- Closes the front or rear of a rotary mower's deck, and carries a row of rubber flaps. Two a machine, 1,000 a year.
- Datum: the underside of the deck's top plate, and the centre of the arc that forms the plate's edge. The arc's radius is 545 mm and it spans 57.8 degrees to each side.
- At both ends it meets a straight side wall, 86 mm deep.
- The flaps lie against the outside, over 54 degrees to each side. They hang from 14 M6 bolts, evenly spaced at 7.71 degrees, 14 mm below the datum, and reach 98 mm down.
- The knives sweep a circle of 900 mm, about 75 mm below the datum. Standing grass must reach them from the front, and cuttings must leave behind.
- Struck by stones; always damp.

A full-depth wall would bend the grass flat before the knives reach it and hold the cuttings in. So the rim is a deep band with a wide mouth, and the flaps close the opening.

The band is 3 mm S235, 86 mm deep to match the side walls. The mouth spans 53 degrees to each side and is 56 mm high. Above it a strip of 30 mm remains, with the 6.6 mm bolt holes near its middle. At each end nearly 5 degrees of full-depth wall, some 45 mm long, ties the strip to the side wall. Between these end walls the mouth is 866 mm wide, 34 mm less than the knives' circle. At 50 degrees it would be 830 mm, and the front rim would press down the outer 35 mm of grass at each side; at 53 it still presses down 17 mm. The flaps allow no more: they end at 54 degrees and lap the end walls by just under 10 mm, while a mouth of 900 mm takes 56.1 degrees and would leave a gap for stones beside them. The skids under the side walls, 28 mm wide, would press down the outer 14 mm in any case. So some grass will be left standing, and the manual must ask for passes that overlap by at least 35 mm. To cut all 900 mm in one pass, the flaps must be longer and the skids half as wide: that choice is the lead engineer's.

Mouth and holes are laser cut in the flat, then the strip is rolled to 545 mm outside radius, flush with the plate's edge. That needs no die at 1,000 a year. The weld along the top plate stiffens the thin strip. Within the mouth only rubber stops a stone, so the flaps need a thrown-object test.

The model, in build123d:

```python
"""Deck rim."""

from functools import cache
from math import asin, degrees
from build123d import *

T3 = 3.04
CLEAR = {3: 3.4, 4: 4.5, 5: 5.5, 6: 6.6, 8: 9, 10: 11, 12: 13.5, 16: 17.5}
DECK_R = 545
DECK_HALF = 464
RIM_H = 86
RIM_ANGLE = degrees(asin((DECK_HALF - T3) / DECK_R))
MOUTH_ANGLE, MOUTH_H = 53, 56  # the rims are open behind the flaps, for the grass to come in and go out; the flaps lap each end by 1 degree
SKIRT_ANGLE = 54
SKIRT_FLAPS = 14
SKIRT_BOLT_DOWN = 14
SKIRT_BOLTS = [(k + 0.5) * 2 * SKIRT_ANGLE / SKIRT_FLAPS - SKIRT_ANGLE for k in range(SKIRT_FLAPS)]


def rolled_band(inner, t, low, high, angle, hole):
    """A strip rolled about z, with the skirt's bolt holes at z = 0."""
    with BuildPart() as strip:
        with BuildSketch(Plane.XZ.rotated((0, 0, -angle))):
            with Locations((inner, low)):
                Rectangle(t, high - low, align=Align.MIN)
        revolve(axis=Axis.Z, revolution_arc=2 * angle)
        with Locations([Rot(0, 0, a) * Pos(inner, 0) * Rot(0, 90, 0) for a in SKIRT_BOLTS]):
            Cylinder(hole / 2, 4 * t, mode=Mode.SUBTRACT)
    return strip.part


RIM = (DECK_R - T3, T3, SKIRT_BOLT_DOWN - RIM_H, SKIRT_BOLT_DOWN, RIM_ANGLE)


@cache
def make_deck_rim():
    with BuildPart() as rim:
        add(rolled_band(*RIM, CLEAR[6]))
        with BuildSketch(Plane.XZ.rotated((0, 0, -MOUTH_ANGLE))):
            with Locations((DECK_R, RIM[2])):
                Rectangle(4 * T3, 2 * MOUTH_H)
        revolve(axis=Axis.Z, revolution_arc=2 * MOUTH_ANGLE, mode=Mode.SUBTRACT)
    return rim.part


result = make_deck_rim()
```
